- Task: one of four supports that carry a drone's full tank and battery between its legs.
- Datum: centre of a flat on the leg, 12 mm wide and 16 mm high. The flat faces the tank and leans 21 degrees toward it at the top. An M4 screw comes out square to it.
- Tank: a level seat facing down, 18.9 mm below the datum, with an M6 thread 24.1 mm inward. The thread's brass insert is 10 mm across. Its place scatters by up to 0.7 mm.
- Room: a hollow in the tank 36 mm wide, ending 36 mm inward of the datum. No spanner reaches behind the flat once the tank is in.
- Load: 120 N downward at the M6 screw.
- Crop spray and washing water.
- Yearly need: 6,000.

One bend joins a leaning face to a level one, so this is a sheet part: 3 mm of 5052-H32, laser-cut, bent and anodised. This alloy takes the inside radius of 3 mm without cracking.

It is 24 mm wide. The weakest section is at the upper hole: 120 N x 24.1 mm / 27.9 mm³ = 104 MPa, against about 190 MPa yield.

The upper hole is 5.4 mm, for a self-clinching lock nut pressed in beforehand, because nobody can hold a nut behind the leaf later. The lower hole is 7.5 mm for the M6 screw, which allows 0.75 mm each way for the tank's scatter. It is still smaller than the 10 mm insert, so the ledge bears on brass and not on soft plastic. The ledge ends 8 mm beyond the hole's centre, short of the hollow's wall.

The model, in CadQuery:

```python
"""Tank bracket. The origin is the datum, the centre of the leg's flat; z points up, and the level ledge reaches inward, toward -x."""

import math
import cadquery as cq

BRACKET_HOLE = 7.5
CLINCH_HOLE = {3: 4.2, 4: 5.4}
TRACK = 560
LEAN = 21
FOOT_D = 30
SKID_Z = FOOT_D / 2
RUNG_SS = (133, 341)
PAD_X = 12.5
BRACKET_T, BRACKET_W, BRACKET_R, BRACKET_TOP, BRACKET_TIP = 3, 24, 3, 10, 8  # under the tank's side
TANK_Z = 290
NOTCH_Z = 20
TANK_SCREW_X = 122


def sin(degrees):
    return math.sin(math.radians(degrees))


def cos(degrees):
    return math.cos(math.radians(degrees))


BRACKET_LEAF_X = TRACK / 2 - RUNG_SS[1] * sin(LEAN) - PAD_X * cos(LEAN)  # the datum, out from the drone's middle and up from the floor
BRACKET_LEAF_Z = SKID_Z + RUNG_SS[1] * cos(LEAN) - PAD_X * sin(LEAN)
BRACKET_DROP = BRACKET_LEAF_Z - TANK_Z - NOTCH_Z
BRACKET_HOLE_X = TANK_SCREW_X - BRACKET_LEAF_X

t, up, inward = BRACKET_T, cq.Vector(-sin(LEAN), cos(LEAN)), cq.Vector(-cos(LEAN), -sin(LEAN))
tip = BRACKET_HOLE_X - BRACKET_TIP
outer = up * ((-BRACKET_DROP - t) / cos(LEAN))
inner = inward * t + up * ((-BRACKET_DROP + t * sin(LEAN)) / cos(LEAN))
side = [(p.x, p.y) for p in (up * BRACKET_TOP, outer, cq.Vector(tip, outer.y), cq.Vector(tip, inner.y), inner, up * BRACKET_TOP + inward * t)]

bracket = cq.Workplane("XZ").polyline(side).close().extrude(BRACKET_W / 2, both=True)
for corner, r in ((outer, BRACKET_R + t), (inner, BRACKET_R)):
    bracket = bracket.edges(cq.selectors.NearestToPointSelector((corner.x, 0, corner.y))).fillet(r)

clinch_hole = (
    cq.Workplane(cq.Plane(origin=(0, 0, 0), xDir=(0, 1, 0), normal=(cos(LEAN), 0, sin(LEAN))))
    .circle(CLINCH_HOLE[4] / 2)
    .extrude(1.5 * t, both=True)
)
screw_hole = (
    cq.Workplane("XY", origin=(BRACKET_HOLE_X, 0, -BRACKET_DROP))
    .circle(BRACKET_HOLE / 2)
    .extrude(-(t + 1))
)

result = bracket.cut(clinch_hole).cut(screw_hole)
```
